Two guides lead a 28 mm hose along a robot's forearm. This part joins them to the two plastic saddles strapped on the arm. Places count along the forearm from the elbow's axis.

- Rear saddle: flat top from 255 to 345 mm, M5 threads at 261 and 339.
- Front saddle: flat top from 440 to 492 mm, M5 threads at 448 and 470.
- Both tops are 30 mm wide and level with each other.
- Guides: 56 mm long, centred at 300 and 508 mm, each with two 4 mm threads 30 mm apart in its underside.
- Someone may pull the hose away from the arm with 100 N at the front guide.
- 500 a year.

All the faces lie in one plane, so a flat strip is enough: 290 × 25 × 4 mm, laser-cut from 5052 sheet, with no bends.

The guides are screwed on from below, and the rear one stands right above its saddle. Its screw heads would lift the strip off the saddle, so the guide holes are countersunk on the underside; 4 mm of thickness leaves 1.8 mm under the cone. The four saddle screws go in from above, beside the guides, where a key reaches them.

The front guide's middle overhangs the last saddle screw by 38 mm. A pull of 100 N there bends the strip across that screw's 5.5 mm hole: 3800 N mm / 52 mm³ = 73 MPa, well below what this sheet bears.

The part in CadQuery (millimetres):

```python
"""Hose rail. x along the forearm."""

import cadquery as cq

CLEAR = {3: 3.4, 4: 4.5, 5: 5.5, 6: 6.6, 8: 9, 10: 11, 12: 13.5}
SUNK_HEAD = 2.24  # ISO 10642, times the thread
SADDLES = (dict(screws=(261, 339)), dict(screws=(448, 470)))
SADDLE = dict(screw=5)
RAIL = dict(start=250, end=540, wide=25, thick=4)
GUIDE = dict(at=(300, 508), screws=30)


def guide_screws(at):
    return [(at + side * GUIDE["screws"] / 2, 0) for side in (-1, 1)]


rail = (
    cq.Workplane("XY", origin=((RAIL["start"] + RAIL["end"]) / 2, 0, 0))
    .box(RAIL["end"] - RAIL["start"], RAIL["wide"], RAIL["thick"], centered=(True, True, False))
    .edges("|Z")
    .fillet(4)
    .faces(">Z")
    .workplane(origin=(0, 0, 0))
    .pushPoints([(x, 0) for saddle in SADDLES for x in saddle["screws"]])
    .hole(CLEAR[SADDLE["screw"]])
    .faces("<Z")
    .workplane(origin=(0, 0, 0))
    .pushPoints([place for at in GUIDE["at"] for place in guide_screws(at)])
    .cskHole(CLEAR[4], SUNK_HEAD * 4, 90)
)

result = rail
```
